Two fans blow cooling air down into a drone through its roof, and rain comes with it. Something must catch the water and lead it out below, without choking the air. Coordinates from the craft's centre: x forward, y left, z up from the ground.

- Fans: outlets cover x -88 to -37, y ±58; their lowest edge is at z 340.8.
- Deck, 1.2 mm thick, underside z 331.3, with an opening x -94 to -35, y ±62.5, and holes for 2.2 mm screws at x -64.5, y ±66.
- Battery and its straps reach up to z 314.
- The flight computer starts at x -33 and must stay dry.
- The floor, z 240 to 241, has a 7.5 mm hole at x -113, y -58.5 for the water; a parcel hangs under the floor forward of x -100.
- Light rain; no load but water.
- 50 a year.

Tray, covered duct and down-pipe in one piece have no joints to leak. At 50 a year that shape suits sintered PA12, which needs no mould.

The tray is 58 x 124 mm, larger than both fans together, and hangs in the deck's opening with 0.5 mm all round. Its rim is at z 336, nearly 5 mm under the fans' lowest edge, so the air gets out sideways. At the front a thin shield rises another 10 mm, between the spray and the computer.

The bottom falls 1.5 degrees toward the right, about 3 mm over the width, and at its lowest, z 317.8, still clears the battery. There a duct leads back to a pipe of 7 mm outside and 5 mm inside. The pipe passes through the floor, which steadies it, and ends 2 mm below, behind the parcel. Walls are 1 mm. Two ears take the screws from above the deck.

CAD program (CadQuery, mm):

```python
"""Rain tray."""

import cadquery as cq

DECK_T = 1.2
FLOOR_Z = 240
DECK_TOP = 332.5
DECK_Z = DECK_TOP - DECK_T
WINDOW_R = 6
SUMP, SUMP_X, SUMP_WALL = (58, 124), -64.5, 1  # rain tray under the fans: length, width
SUMP_Z, SUMP_FALL = (321, 326, 336, 346), 1.5  # its bottom, duct, rim and the shield before the computer; the bottom falls to the drain by this angle
DRAIN_D = 7
DRAIN_AT = (-113, (DRAIN_D - SUMP[1]) / 2)  # behind the parcel box
LEAD_IN = 0.3
PILOT_22 = 1.7
UP = (True, True, False)
BOTH = (1, -1)


def mirrored(points):
    return [(x, s * y) for x, y in points for s in (BOTH if y else (1,))]


SUMP_SCREWS = mirrored([(SUMP_X, SUMP[1] / 2 + 4)])


def sump_body(inset):
    """The rain tray and its duct to the down-pipe, over the sloping bottom, inset by a wall."""
    (length, width), (low, duct, rim, _) = SUMP, SUMP_Z
    body = (
        cq.Workplane("XY", origin=(SUMP_X, 0, rim))
        .rect(length - 2 * inset, width - 2 * inset)
        .extrude(2 * (low - rim))
        .edges("|Z")
        .fillet(WINDOW_R - inset)
    )
    channel = (
        cq.Workplane("XY", origin=((DRAIN_AT[0] + SUMP_X) / 2, DRAIN_AT[1], duct - inset))
        .slot2D(SUMP_X - DRAIN_AT[0] + DRAIN_D - 2 * inset, DRAIN_D - 2 * inset)
        .extrude(low - rim)
    )
    above_bottom = (
        cq.Workplane("XY")
        .transformed(rotate=(SUMP_FALL, 0, 0), offset=(0, width / 2, low + inset))
        .box(400, 400, 100, centered=UP)
    )
    return body.union(channel).intersect(above_bottom)


(length, width), (low, _, rim, shield) = SUMP, SUMP_Z

# down-pipe, steadied by its hole in the floor
pipe_foot = cq.Workplane("XY", origin=(*DRAIN_AT, FLOOR_Z - 2))
pipe = (
    pipe_foot.circle(DRAIN_D / 2)
    .extrude(low - FLOOR_Z + 2)
    .faces("<Z")
    .edges()
    .chamfer(1.5 * LEAD_IN)
)
bore = pipe_foot.circle(DRAIN_D / 2 - SUMP_WALL).extrude(low - FLOOR_Z + 2)

# ears under the deck
ears = (
    cq.Workplane("XY", origin=(0, 0, DECK_Z))
    .pushPoints(SUMP_SCREWS)
    .rect(6, 9)
    .pushPoints(SUMP_SCREWS)
    .circle(PILOT_22 / 2)
    .extrude(-7)
)

shield_wall = cq.Workplane(
    "XY", origin=(SUMP_X + (length - SUMP_WALL) / 2, 0, rim)
).box(SUMP_WALL, width - 2 * WINDOW_R, shield - rim, centered=UP)

result = (
    sump_body(0)
    .union(pipe)
    .cut(bore)
    .union(ears)
    .cut(sump_body(SUMP_WALL))
    .union(shield_wall)
)
```
